The side of a thermoplastic hip socket is screwed to a metal post outside it. This part sits inside the socket, under a thin foam pad against the wearer's hip, and spreads the clamping force.

Positions are in mm from the hip axis, y forward and z up.

1. The socket wall is 3 mm thick. Its inside is flat from y −42 to 16 and from z 24 to 120, and curves away beyond that.
2. The post has four M4 threads, at y −33 and 7 and at z 42 and 108. The wall has 5.5 mm holes there.
3. The joint may have to pass 86 N m about the hip axis by itself.
4. The plastic creeps under local pressure.
5. Nothing hard may stand up under the pad, which is 3 mm thick.
6. Two are needed a year.

Screw heads directly on the socket would bear on about 160 mm² of plastic in all, and it would creep. A plate under them touches about 3,000 mm², but one as thin as this passes most of the force close to the screws: spreading at 45° from each 9 mm head, it loads about 550 mm² in all. That cuts the pressure to under a third, but the plastic will still settle a little there, so the screws are first tightened dry. A day later, before the pad goes on, each in turn is taken out and tightened again with medium thread locker, whose bond a later turn would break.

I cut it by laser from 2.66 mm 5052-H32 sheet. That thickness takes a complete M4 countersink, 2.25 mm deep, so the heads lie flush beneath the pad. The holes are drilled and countersunk in a jig.

The outline is 56 × 82 mm with 8 mm corners, which stays on the flat of the wall. The screws sit 8 mm from the edges. The middle is open, leaving a frame 14 mm wide: this removes a third of the metal where no screw presses.

With the screws 38.6 mm from the centre of their pattern, 86 N m puts about 560 N across each one.

CAD program (build123d, mm):

```python
"""Backing plate. Clamps the shell's side to the upright from inside, so that no screw head bears on the plastic"""

from math import radians, sin, tan
from build123d import *

SHELL_T = 3
FORM_PLAY = 0.1
WALL = SHELL_T + FORM_PLAY
SHELL_SIDE = 43
SHELL_SCREWS = [(y, z) for y in (-33, 7) for z in (42, 108)]
BACKING_Y = (-41, 15)
BACKING_Z = (34, 116)
BACKING_T = 2.66
CLEAR = {2.5: 2.9, 3: 3.4, 4: 4.5, 5: 5.5, 6: 6.6, 10: 11}
X = Vector(1, 0, 0)


def outline(corners):
    """A face through corners (u, v) or (u, v, radius)."""
    spots, edges, ends = [Vector(*c[:2]) for c in corners], [], []
    for k, (p, c) in enumerate(zip(spots, corners)):
        a, b, r = (spots[k - 1] - p).normalized(), (spots[(k + 1) % len(spots)] - p).normalized(), sum(c[2:])
        half = radians(a.get_angle(b)) / 2
        ends.append((p + a * (r / tan(half)), p + b * (r / tan(half))))
        if r:
            edges.append(Edge.make_three_point_arc(ends[k][0], p + (a + b).normalized() * (r / sin(half) - r), ends[k][1]))
    edges += [Edge.make_line(p[1], q[0]) for p, q in zip(ends, ends[1:] + ends[:1]) if (p[1] - q[0]).length > 1e-6]
    face = Face(Wire(edges))
    return face if face.normal_at().Z > 0 else -face


def panel(u0, u1, v0, v1, r=0):
    return outline([(u0, v0, r), (u1, v0, r), (u1, v1, r), (u0, v1, r)])


def facing(point, way):
    """The place whose z points along way."""
    return Location(Plane(point, z_dir=way))


def spun(profile):
    """A solid of revolution about z from (radius, z) points."""
    return Solid.revolve(Plane.XZ * outline(profile), 360, Axis.Z)


def countersunk(m, depth):
    r = round(2.24 * m, 1) / 2
    return [(r, 0), (CLEAR[m] / 2, r - CLEAR[m] / 2), (CLEAR[m] / 2, depth), (0, depth)]


def drill(hole, way, points):
    """Cuts the hole into the part being built, at each point, along way."""
    with Locations(*(facing(p, way) for p in points)):
        add(spun([(0, hole[0][1]), *hole]), mode=Mode.SUBTRACT)


def slab(face, plane, a, b, mode=Mode.ADD):
    """Extrudes the face on plane from a to b in the part being built."""
    extrude(plane.offset(a) * face, amount=b - a, dir=plane.z_dir, mode=mode)


(y0, y1), (z0, z1), face = BACKING_Y, BACKING_Z, SHELL_SIDE - WALL - BACKING_T
with BuildPart() as plate:
    slab(panel(y0, y1, z0, z1, 8) - panel(y0 + 14, y1 - 14, z0 + 14, z1 - 14, 8), Plane.YZ, face, face + BACKING_T)
    drill(countersunk(4, BACKING_T), X, [(face, y, z) for y, z in SHELL_SCREWS])

result = plate.part
```
